The 3 m working head of a concrete screed hangs on a lift arm and a top link. Two uprights, mirror images, join them to the head's frame. Design the right one. Positions are from the arm pin's axis (y rearward, z up) and the machine's centreline (x).

- Arm pin: 19.05 mm, across the machine. The bearing parts beside the arm end at x = 176.
- Top link pin: 19.05 mm, at y = 0, z = 320. The link's rod end is centred on x = 0 and 23.6 mm wide.
- Two aluminium frame tubes, 44.45 mm in diameter, run across at y = -194, z = -199 and y = 40, z = -178.
- A hose bracket bolts to the outside with two M6, 18 mm apart, centred on y = -46, z = -4.
- The link pushes along y with up to 2.8 kN, shared by both uprights.
- Wet concrete; 150 a year.

The arm needs the uprights 352 mm apart, but the link's rod end is only 24 mm wide. Straight uprights would load a 352 mm pin at its middle: 2.8 kN × 352 / 4 = 246 N m, or about 360 MPa in a 19 mm pin. I crank the plate inward instead, so that it holds the pin right beside the rod end, 12 mm from the centreline.

Two opposite 45° bends do this in one piece. The plate is 12.7 mm 5052-H32, laser cut; it takes these bends at a 32 mm inside radius and welds to the aluminium tubes.

The foot wraps right round both tubes with a 31 mm radius, so each can be welded all round. It is 112 mm wide at the lower bend, and the upper part starts at 78 mm, since the link's bending moment falls toward the top.

The twist that the crank brings sets the thickness. Each upright's half of the push, 1.4 kN, acts 164 mm inward of the foot: 230 N m. In 7.94 mm plate that would be 3 × 230,000 / (112 × 7.94²) = 98 MPa of shear at the lower bend, where 5052-H32 may yield at 92 MPa. The top pin has play, so I don't count on it to share this. At 12.7 mm the shear is 38 MPa.

The thickness lies outward of the arm's bearing parts and of the rod end, so both keep their room. The arm pin has to span 377 mm over the two uprights and the top pin 49 mm. I ask the pins' designer for that, 10 mm more than 7.94 mm plate would need, and the hose bracket's designer for bolts 5 mm longer, M6 x 25.

The pin holes are reamed in line with the left plate's after welding.

The part in FreeCAD (millimetres):

```python
"""Right tower plate. Stands on the cross tubes, and is cranked in to the top link.

The origin is on the ground under the machine's axle; the arm pin's axis is at y = -1362, z = 364.
"""

import math

import FreeCAD as App
import Part
from FreeCAD import Vector

SIDES = (-1, 1)
X = Vector(1, 0, 0)
Z = Vector(0, 0, 1)


def sin(degrees):
    return math.sin(math.radians(degrees))


def cos(degrees):
    return math.cos(math.radians(degrees))


HEAD_PLATE = 12.7  # bears the twist that the crank brings
BEND_R = {HEAD_PLATE: 32}  # inside radius on the brake
CLEAR = {6: 6.6}  # ISO 273, medium
SLIP = 0.3  # play of a tube or bar in the hole that it is welded into
PIN_HOLE = 19.3
ARM_PIVOT = (-275, 364)
ARM_REACH = 1087
ARM_EYE = (ARM_PIVOT[0] - ARM_REACH, ARM_PIVOT[1])
LINK_RISE = 320
APEX = (ARM_EYE[0], ARM_EYE[1] + LINK_RISE)
CROSS_TUBE, FRONT_TUBE_AT, REAR_TUBE_AT, TUBE_LOBE = 44.45, (-1556, 165), (-1322, 186), 31
TOWER_X, TOWER_NECK_X, TOWER_KNEE, TOWER_SLANT = 176, 12, 396, 45
COUPLER_AT, COUPLER_BOLTS, COUPLER_BOLT_Z = (220, -1408, 395), 18, 360


def lobe(centre, radius):
    """A corner of an outline that wraps round a circle."""
    return (*centre, radius, "lobe")


def tangent_arc(start, way_in, end, way_out):
    """An arc of less than half a turn, from its ends and the directions there."""
    rise = start.distanceToPoint(end) / 2 * math.tan(way_in.getAngle(way_out) / 4)
    middle = (start + end) * 0.5 + (way_in - way_out).normalize() * rise
    return Part.Arc(start, middle, end).toShape()


def outline(*corners):
    """A face through corners: (a, b) is sharp, (a, b, r) is rounded, lobe() goes round a hole."""
    spots = [Vector(c[0], c[1], 0) for c in corners]
    hand = math.copysign(1, sum(a.cross(b).z for a, b in zip(spots, spots[1:] + spots[:1])))
    radii = [c[2] if len(c) == 4 else 0 for c in corners]
    lines = []
    for a, b, ra, rb in zip(spots, spots[1:] + spots[:1], radii, radii[1:] + radii[:1]):
        way, lean = (b - a).normalize(), (ra - rb) / (b - a).Length
        out = way * lean + way.cross(Z) * (hand * math.sqrt(1 - lean**2))
        lines.append([a + out * ra, b + out * rb, Z.cross(out) * hand])
    arcs = []
    for corner, before, after in zip(corners, lines[-1:] + lines, lines):
        if len(corner) == 3:
            back = corner[2] * math.tan(before[2].getAngle(after[2]) / 2)
            before[1], after[0] = before[1] - before[2] * back, after[0] + after[2] * back
        if len(corner) > 2:
            arcs.append(tangent_arc(before[1], before[2], after[0], after[2]))
    edges = arcs + [Part.LineSegment(a, b).toShape() for a, b, _ in lines]
    return Part.Face(Part.Wire(Part.sortEdges(edges)[0]))


def bend(plane, a, b, angle, t):
    """Bends the sheet that stands on plane along its edge a to b (along the plane's x), up for a positive angle. Gives the bend and the plane of the flange."""
    r = BEND_R[t]
    a, b = Vector(*a, 0), Vector(*b, 0)
    centre = a + Z * (r + t if angle > 0 else -r)
    section = Part.Face(Part.makePolygon([a, b, b + Z * t, a + Z * t, a]))
    solid = section.revolve(centre, X * math.copysign(1, angle), abs(angle))
    flange = plane * App.Placement(a, App.Rotation(X, angle), centre - a)
    return solid.transformed(plane.toMatrix()), flange


def holes(d, *spots):
    return [Part.makeCylinder(d / 2, HEAD_PLATE + 2, Vector(x, y, -1)) for x, y in spots]


def sheet(plane, face, cutters=()):
    """Stands a face on plane as a sheet, with its holes."""
    solid = face.extrude(Z * HEAD_PLATE)
    for cutter in cutters:
        solid = solid.cut(cutter)
    return solid.transformed(plane.toMatrix())


# x of the foot's plane is along y, and its normal is +x
foot = App.Placement(Vector(TOWER_X, 0, 0), App.Rotation(Vector(1, 1, 1), 120))
radii = 2 * BEND_R[HEAD_PLATE] + HEAD_PLATE
slant = (TOWER_X - TOWER_NECK_X - radii * (1 - cos(TOWER_SLANT))) / sin(TOWER_SLANT)
knee, neck = (-1426, -1314), (-1404, -1326)

foot_plate = sheet(
    foot,
    outline((knee[0], TOWER_KNEE), (-1446, 212, 25), lobe(FRONT_TUBE_AT, TUBE_LOBE), lobe(REAR_TUBE_AT, TUBE_LOBE), (knee[1], TOWER_KNEE)),
    holes(CROSS_TUBE + SLIP, FRONT_TUBE_AT, REAR_TUBE_AT)
    + holes(PIN_HOLE, ARM_EYE)
    + holes(CLEAR[6], *[(COUPLER_AT[1] + i * COUPLER_BOLTS / 2, COUPLER_BOLT_Z) for i in SIDES]),
)

knee_bend, shoulder = bend(foot, (knee[0], TOWER_KNEE), (knee[1], TOWER_KNEE), -TOWER_SLANT, HEAD_PLATE)
left, right = [(y - knee[0], slant) for y in neck]
shoulder_plate = sheet(shoulder, outline((0, 0), (knee[1] - knee[0], 0), right, left))

neck_bend, head = bend(shoulder, left, right, TOWER_SLANT, HEAD_PLATE)
apex = (APEX[0] - neck[0], APEX[1] - head.Base.z)
head_plate = sheet(head, outline((0, 0), (neck[1] - neck[0], 0), lobe(apex, 32)), holes(PIN_HOLE, apex))

result = foot_plate.multiFuse([knee_bend, shoulder_plate, neck_bend, head_plate]).removeSplitter()
Part.show(result)
```
